A floor robot rests its front on one small swivelling wheel; design that wheel.
- It turns on a fixed steel pin, 2 mm in diameter, which lies level across a round pocket in the fork, 25 mm in diameter.
- The pin's axis is 11 mm above the floor and 12 mm below the pocket's ceiling.
- Load: about 4 N in normal running, up to 72 N while someone leans on the robot's front edge.
- It swivels on the spot on wood and tile and must not scratch them.
- Hair and damp dust get in. There is no lubrication after assembly.

The pin's height sets the radius at 11 mm. Acetal slides dry on steel, hardly swells in the damp and is softer than tile, so the wheel is a single acetal moulding with no tyre or bush.

The tread is a barrel 15 mm wide whose radius falls by 2.4 mm to the edges. It touches the floor near its middle, so it scrubs little when it swivels. The corners also stay inside the round pocket: √(7.5² + 8.6²) = 11.4 mm against a pocket radius of 12.5.

A slim hub 23.8 mm long nearly spans the pocket and centres the wheel without washers. Its bore is 2.16 mm in the middle and opens to 2.44 mm at the ends, so the two core pins draw out either way. A 2.4 mm web joins hub and rim. Both sides are hollow, which avoids a thick core that would sink.

The model, in CadQuery:

```python
"""Caster wheel, lying on its side: the pin's axis is z, and the origin is the wheel's middle."""

import cadquery as cq

CASTER_R = 11
CASTER_W = 15

half, hub = CASTER_W / 2, 11.9
wheel = (
    cq.Workplane("XZ")
    .moveTo(CASTER_R - 2.4, -half)
    .threePointArc((CASTER_R, 0), (CASTER_R - 2.4, half))
    .polyline(
        [
            (7.2, half), (7, 1.2), (2.9, 1.2), (2.5, hub), (1.22, hub), (1.08, 0),
            (1.22, -hub), (2.5, -hub), (2.9, -1.2), (7, -1.2), (7.2, -half),
        ],
        includeCurrent=True,
    )
    .close()
    .revolve(360, (0, 0, 0), (0, 1, 0))
)

result = wheel
```
